An air-conditioner's coil has two refrigerant circuits that meet in a Y joint. This pipe leads one circuit's outer end to that joint. Everything lies in one upright plane; x is from the cabinet's middle, z from the coil's mid-height (mm).

- From: a socket facing right, mouth at x = 184, z = 241.5.
- To: a socket facing left, mouth at x = 260, z = 10.5.
- Both sockets are 7.2 in bore and 8 deep, for brazing.
- Two upright joint bodies, each 13 thick, stand at x = 212 and x = 276. Keep the upright stretch 10 clear of both.
- A temperature probe's sleeve, 18 long, is brazed along the upright stretch, near z = 160.
- R32 at 4.15 MPa.
- The other circuit mirrors this one below z = 0, and the same piece should serve: 400,000 a year.

Two sockets that face each other at different heights ask for a flat Z. I bend it from soft copper tube, 7 × 0.4 mm, which fits the sockets with 0.1 mm all round. Being flat, it serves the lower circuit when turned over.

The upright stretch stands at x = 238. That leaves 16 mm to the one joint's body and 28 mm to the other's. Both bends have a 14 mm radius, two diameters, which soft tube takes without folding.

After the second bend 16 mm of straight tube remain: 8 go into the joint's socket and 8 stay free for the torch. The upright keeps about 200 mm of straight length, ample for the probe's sleeve.

At 4.15 MPa the wall carries 4.15 × 6.2 / (2 × 0.4) = 32 MPa, about a sixth of soft copper's strength.

CAD program (OpenSCAD, mm):

```openscad
// Branch pipe.

$fn = 96;
eps = 0.01;

PAN_T = 1;
PAN_Z = 18;
FLOOR = PAN_Z + PAN_T;
PAD_T = 6;
TUBE_D = 7;
TUBE_WALL = 0.4;
TUBE_PITCH = 21;
TUBES = 24;
TIERS = 2;
TIER_H = TUBE_PITCH * TUBES / TIERS;
COIL_Z = FLOOR + PAD_T;
PARTITION_X = 170;
COIL_MID = COIL_Z + TIERS * TIER_H / 2;
TUBE_Z = [for (k = [0 : TUBES - 1]) COIL_Z + TUBE_PITCH * (k + 0.5)];
SOCKET = 8;
STICK_OUT = 14;
TUBE_END = PARTITION_X + STICK_OUT;
BRANCH = [TUBE_D, TUBE_WALL, 14];  // copper: diameter, wall, bend radius
LIQUID_Y_X = 276;
RISER_X = 238;
Y_BRANCH = 16;

d = BRANCH[0];
wall = BRANCH[1];
radius = BRANCH[2];
start_x = TUBE_END - SOCKET;
end_x = LIQUID_Y_X - Y_BRANCH + SOCKET;
top = TUBE_Z[TUBES - 1] - COIL_MID;
bottom = TUBE_PITCH / 2;

// Stations along the centre line: [x, z, angle below +x]
function path(extra = 0) = let (step = 360 / $fn) [
    [start_x - extra, top, 0],
    for (a = [0 : step : 90])
        [RISER_X - radius + radius * sin(a), top - radius + radius * cos(a), a],
    for (a = [90 : -step : 0])
        [RISER_X + radius - radius * sin(a), bottom + radius - radius * cos(a), a],
    [end_x + extra, bottom, 0]
];

// Round bar of radius r along the path, longer by extra at each end
module bar(r, extra = 0) {
    stations = path(extra);
    n = $fn;
    last = len(stations) - 1;

    polyhedron(
        points = [
            for (s = stations, i = [0 : n - 1])
                let (t = 360 * i / n)
                [s[0] + r * cos(t) * sin(s[2]),
                 r * sin(t),
                 s[1] + r * cos(t) * cos(s[2])]
        ],
        faces = [
            [for (i = [n - 1 : -1 : 0]) i],
            for (k = [0 : last - 1], i = [0 : n - 1])
                let (j = (i + 1) % n)
                [k * n + i, k * n + j, (k + 1) * n + j, (k + 1) * n + i],
            [for (i = [0 : n - 1]) last * n + i]
        ],
        convexity = 4
    );
}

difference() {
    bar(d / 2);
    bar(d / 2 - wall, eps);
}
```
